Under the nose of a small robot car, a free-running roller is the third support, and this part carries it. Take the roller's axis as datum; it lies across the car, 6.5 mm above the floor. The roller is a 13 mm ball in the middle that necks down to 4.2 mm at 10.6 mm each side, then has stubs 2.8 mm in diameter that end at 13.4 mm.

The circuit board's underside is 8.4 mm above the axis and its front edge 2 mm ahead of it. Two 2.8 mm holes in the 1.6 mm board lie 4.3 mm behind the axis, 8 mm each side of the middle. Sensors start 13 mm behind the axis. The roller runs dry on dusty floors, takes up to 19 N upward, and must come out by hand for cleaning. Yearly need: 50,000.

Running dry and snapping open both point to acetal: it slides well and springs back. It is injection moulded in a plain two-plate tool.

Two cheeks 3 mm thick stand 10.9 mm from the middle, which leaves the roller about 0.3 mm endwise at each side. Each has a fork open downward, with a 3.0 mm seat that gives the stub 0.2 mm of play. The floor pushes the stub up into the seat, so the load never works on the snap.

The throat is 2.6 mm, so a stub has to spread it by 0.2 mm. A slit 0.9 mm wide, from the front of the seat up to 5.4 mm above the axis, lets the toe bend for that. The mould needs it too: the seat is an undercut, and its 3.0 mm core is stripped out through the throat, which spreads it by 0.4 mm, twice what a stub does. The cheeks lean forward, because the axis is so close to the board's edge, and their feet end 5 mm above the floor.

The base is 1.5 mm thick, cut out to clear the ball by 0.6 mm. Two bosses 6.6 mm deep take 2.6 x 8 mm screws from above.

The model, in CadQuery:

```python
"""Roller cradle."""

from math import cos, radians, sin, sqrt, tan
import cadquery as cq

DRAFT = 1
SLOPE = tan(radians(DRAFT))
SIDES = (1, -1)  # the robot's left, then its right
TYRE_D = 43
AXLE_Z = TYRE_D / 2
MOTOR_H = 10
BOARD_T = 1.6
BOARD_TOP = AXLE_Z - MOTOR_H / 2
BOARD_Z = BOARD_TOP - BOARD_T
BALL_D, ROLLER_Y, BALL_ANGLE, WAIST_D, WAIST_Z, NECK_D, NECK_Z = 13, -55, 46, 5, 8.4, 4.2, 10.6
ROLLER_Z = BALL_D / 2
CRADLE_H = BOARD_Z - ROLLER_Z
CHEEK_X, CHEEK_T, CHEEK_EDGE, CRADLE_T, ROLLER_GAP = 10.9, 3, 0.7, 1.5, 0.6
CHEEK_FRONT, CHEEK_TOE, CHEEK_FOOT, CHEEK_HEEL, CHEEK_KNEE, CRADLE_BACK = -1.6, -5.2, -1.5, 2.8, (6.5, 3), 8.5
FORK_D, FORK_THROAT, FORK_MOUTH, APRON_Z, APRON_LEAN, TOE_Z = 3, 2.6, 3.1, 2.8, 0.4, 0.8
SLIT_W, SLIT_Z = 0.9, 5.4  # lets the toe spring while a stub passes the throat
CRADLE_SCREW_X = 8
CRADLE_SCREW_Y = -50.7
CRADLE_SCREW_HOLE = 2.8
CRADLE_BOSS_D = 5.2
CRADLE_BOSS_H = 6.6
PILOT_D = 2.05


def roller(gap=0):
    """The roller from neck to neck, lying along X."""
    ball = BALL_D / 2 + gap
    half, end = radians(BALL_ANGLE / 2), radians(BALL_ANGLE)
    return (
        cq.Workplane("XY")
        .moveTo(0, ball)
        .threePointArc((ball * sin(half), ball * cos(half)), (ball * sin(end), ball * cos(end)))
        .tangentArcPoint((WAIST_Z, WAIST_D / 2 + gap), relative=False)
        .lineTo(NECK_Z, NECK_D / 2 + gap)
        .lineTo(NECK_Z, 0)
        .lineTo(0, 0)
        .mirrorY()
        .revolve(360, (0, 0, 0), (1, 0, 0))
    )


def cheek(width):
    """The cheek's outline, seen along the roller's axis, drawn out to width on both sides."""
    return (
        cq.Workplane("YZ")
        .polyline([(CHEEK_FRONT, CRADLE_H), (CHEEK_TOE, TOE_Z), (CHEEK_TOE + 0.6, CHEEK_FOOT), (CHEEK_HEEL, CHEEK_FOOT), (CHEEK_HEEL + 0.8, TOE_Z), CHEEK_KNEE,
                   (CRADLE_BACK - CRADLE_T * SLOPE, CRADLE_H - CRADLE_T), (CRADLE_BACK, CRADLE_H)])
        .close()
        .extrude(width, both=True)
        .edges("|X")
        .filter(lambda e: e.Center().z < CRADLE_H / 2)
        .fillet(1.4)
    )


outer, deep = CHEEK_X + CHEEK_T, CRADLE_H - CHEEK_FOOT
bosses = [(s * CRADLE_SCREW_X, CRADLE_SCREW_Y - ROLLER_Y) for s in SIDES]
throat = -sqrt(FORK_D ** 2 - FORK_THROAT ** 2) / 2

# The cheeks' outer sides widen towards the board
low, high = outer - 2 * SLOPE, outer + deep * SLOPE
sides = (
    cq.Workplane("XZ")
    .polyline([(-low, CHEEK_FOOT - 1), (low, CHEEK_FOOT - 1), (high, CRADLE_H + 1), (-high, CRADLE_H + 1)])
    .close()
    .extrude(2 * CRADLE_BACK, both=True)
)
cradle = (
    cheek(outer + 1)
    .intersect(sides)
    .edges()
    .filter(lambda e: abs(e.Center().x) > CHEEK_X and e.Center().z < CRADLE_H - 0.1)
    .fillet(CHEEK_EDGE)
)

# Between the cheeks only the base and an apron are left
inner = CHEEK_X - deep * tan(radians(DRAFT * 0.6))
apron = (
    cq.Workplane("YZ")
    .polyline([(CHEEK_FRONT, CRADLE_H), (CHEEK_FRONT + APRON_LEAN, APRON_Z), (CHEEK_FRONT + CRADLE_T - deep * SLOPE, APRON_Z), (CHEEK_FRONT + CRADLE_T, CRADLE_H - CRADLE_T),
               (CRADLE_BACK + 1, CRADLE_H - CRADLE_T), (CRADLE_BACK + 1, CRADLE_H)])
    .close()
    .extrude(outer, both=True)
)
space = (
    cq.Workplane("XZ")
    .polyline([(-CHEEK_X, CHEEK_FOOT), (CHEEK_X, CHEEK_FOOT), (inner, CRADLE_H), (-inner, CRADLE_H)])
    .close()
    .extrude(2 * CRADLE_BACK, both=True)
    .cut(apron)
)
cradle = cradle.cut(space)

# The forks that the stubs snap into
forks = (
    cq.Workplane("YZ")
    .moveTo(-FORK_THROAT / 2, throat)
    .threePointArc((0, FORK_D / 2), (FORK_THROAT / 2, throat))
    .lineTo(FORK_MOUTH / 2, CHEEK_FOOT)
    .lineTo(-FORK_MOUTH / 2, CHEEK_FOOT)
    .close()
    .extrude(outer + 1, both=True)
)
cradle = cradle.cut(forks)

slit_y = (SLIT_W - FORK_D) / 2
slit_top = SLIT_W / 2 - SLIT_Z * tan(radians(DRAFT / 2))
for s in SIDES:
    slit = (
        cq.Workplane("YZ", origin=(s * (CHEEK_X - 0.3), 0, 0))
        .polyline([(slit_y - SLIT_W / 2, 0), (slit_y + SLIT_W / 2, 0), (slit_y + slit_top, SLIT_Z), (slit_y - slit_top, SLIT_Z)])
        .close()
        .extrude(s * 2 * CHEEK_T)
        .faces(">Z")
        .edges("|X")
        .fillet(0.4 * SLIT_W)
    )
    cradle = cradle.cut(slit)

# Screw bosses, each tied to its cheek by a web
top = cq.Workplane("XY", origin=(0, 0, CRADLE_H))
posts = top.pushPoints(bosses).circle(CRADLE_BOSS_D / 2).extrude(-CRADLE_BOSS_H, taper=DRAFT)
webs = (
    cq.Workplane("XY", origin=(0, 0, CRADLE_H))
    .pushPoints([(s * (CRADLE_SCREW_X + CHEEK_X + 1) / 2, bosses[0][1]) for s in SIDES])
    .rect(CHEEK_X + 1 - CRADLE_SCREW_X, CRADLE_T)
    .extrude(-CRADLE_BOSS_H, taper=DRAFT)
)
cradle = cradle.union(posts.union(webs))

# Room for the roller
cradle = cradle.cut(roller(ROLLER_GAP))

result = (
    cradle.copyWorkplane(cq.Workplane("XY", origin=(0, 0, CRADLE_H)))
    .pushPoints(bosses)
    .cskHole(PILOT_D, CRADLE_SCREW_HOLE, 82, CRADLE_BOSS_H)
)
```
